The lid of a pool cleaning robot turns on two 4 mm steel pins. The outer end of each lies in a slot that is open below, and this part closes the slot. From the pin's axis, the slotted rib and two screw bosses end in one plane 2.3 mm below; the bosses, 7 mm across with pilots for 2.9 mm screws, stand 7 mm ahead of the axis and 7 mm behind it. Along the pin, from the face of the moving hinge arm, the rib lies at 0.6 to 3.4 mm, the bosses' centres at 4.8 mm and the pin's end at 7 mm. Someone who pushes the open lid too far loads the pin's end downward with 50 N. The place is wet and chlorinated; 40,000 pieces a year.

A flat plate under the slot is enough, since rib and bosses end in one plane. It is 8.4 mm wide, from 0.6 mm beside the moving arm to 9 mm, and so covers the rib, the pin's end and both bosses. Its length of 23 mm leaves 4.5 mm from each screw's centre to the end.

The load comes between the screws, 14 mm apart: 50 x 14 / 4 = 175 N mm. At 3.5 mm thick the plate sees 175 / (8.4 x 3.5² / 6) = 10 MPa, which is easy for ABS. The pin has 0.3 mm of air above the plate and turns freely.

Two plain 3.2 mm holes pass the screws. The plate is the same end for end, so it can't be fitted the wrong way round in that sense. It needs no slides in its mould, only a degree of draft round the edge and 2 mm corners.

The part in CadQuery (millimetres):

```python
"""Hinge keeper. It closes the outer saddle of a hinge pin.

x runs along the pin. The origin is the middle of the upper face, which lies against rib and bosses:
2.3 mm straight under the pin's axis, and 4.8 mm from the face of the hinge arm. The plate reaches down from there.
"""

import cadquery as cq

THICK_WALL = 3.5
DRAFT = 1
SMALL = (2.3, 3.2, 7)
ARM_W = 12
SADDLE_HALF = 11.5
SADDLE_OFFSET = 10.8
SADDLE_PITCH = 14

outline = (
    cq.Sketch()
    .rect(2 * (SADDLE_OFFSET - ARM_W / 2 - 0.6), 2 * SADDLE_HALF)
    .vertices()
    .fillet(2)
    .reset()
)

keeper = (
    cq.Workplane("XY")
    .placeSketch(outline)
    .extrude(-THICK_WALL, taper=DRAFT)
    .pushPoints([(0, -SADDLE_PITCH / 2), (0, SADDLE_PITCH / 2)])
    .circle(SMALL[1] / 2)
    .cutBlind(-THICK_WALL, taper=-DRAFT)
)

result = keeper
```
